A drone's battery hatch is held by upright M3 thumb screws, but the 3 mm hatch slopes at 30 degrees where they pass through it. We need a small piece in the hatch's 5.5 mm hole that gives the screw's 7 mm head a level face. It must also stop the hatch at the right height: a ledge parallel to the hatch lies 5.5 mm below its outer face at the two front screws and 5.4 mm at the two rear ones, measured upright, and the foam seal between them must not be crushed further, however hard someone turns the screw. It lives outdoors in rain and is tightened by hand before every flight. Quantity: 320 a year.

Two sloping faces and a level one on a piece this small would take several clampings to machine, so I print it in PA12 nylon and tumble it. The head is 8 mm in diameter, a little wider than the screw's. Its top is level, 3.4 mm above the roof line on the axis, which still leaves 1.1 mm of material at the uphill edge. Its underside slopes at 30 degrees and is bonded to the hatch. Below it a 5.3 mm foot passes through the 5.5 mm hole and ends in a face with the same slope. The foot is 5.6 mm long: 5.5 down to the lower ledge and 0.1 for the glue under the head. A foot of 5.4 mm would end 0.2 mm above the ledge at the front screws and 0.1 mm at the rear ones, and the screws could crush the foam by that much more. At the rear screws the longer foot holds the hatch 0.1 mm high, which the foam, squeezed by about 1 mm, takes up. The screw's force then goes through the foot into the ledge, and the foam keeps its squeeze. A 3.4 mm hole clears the M3 screw.

The model, in FreeCAD:

```python
"""Hatch seat."""

import FreeCAD as App
import Part
from FreeCAD import Vector

GLUE = 0.1
LEDGE_DEPTH = 5.5  # upright from the hatch's outer face, at the front screws, where the ledge lies lower
SEAT_D, SEAT_H, SEAT_SLOPE = 8, 3.4, 30
STOP_HOLE, STOP_L = 5.5, LEDGE_DEPTH + GLUE
M3_CLEAR = 3.4

# everything under the sloping roof
roof = Part.makeBox(40, 40, 20, Vector(-20, -20, -20))
roof.rotate(Vector(0, 0, 0), Vector(0, 1, 0), SEAT_SLOPE)

# gives the thumb screw a level face; its foot stands on the ledge and sets the gasket's squeeze
seat = Part.makeCylinder(SEAT_D / 2, 2 * SEAT_H, Vector(0, 0, -SEAT_H)).cut(roof)
stop = Part.makeCylinder(STOP_HOLE / 2 - GLUE, 2 * STOP_L + SEAT_H, Vector(0, 0, -2 * STOP_L))
stop = stop.cut(roof.translated(Vector(0, 0, -STOP_L)))
seat = seat.fuse(stop).removeSplitter()
hole = Part.makeCylinder(M3_CLEAR / 2, 2 * STOP_L + 2 * SEAT_H, Vector(0, 0, -2 * STOP_L))
seat = seat.cut(hole)

result = seat
Part.show(result)
```
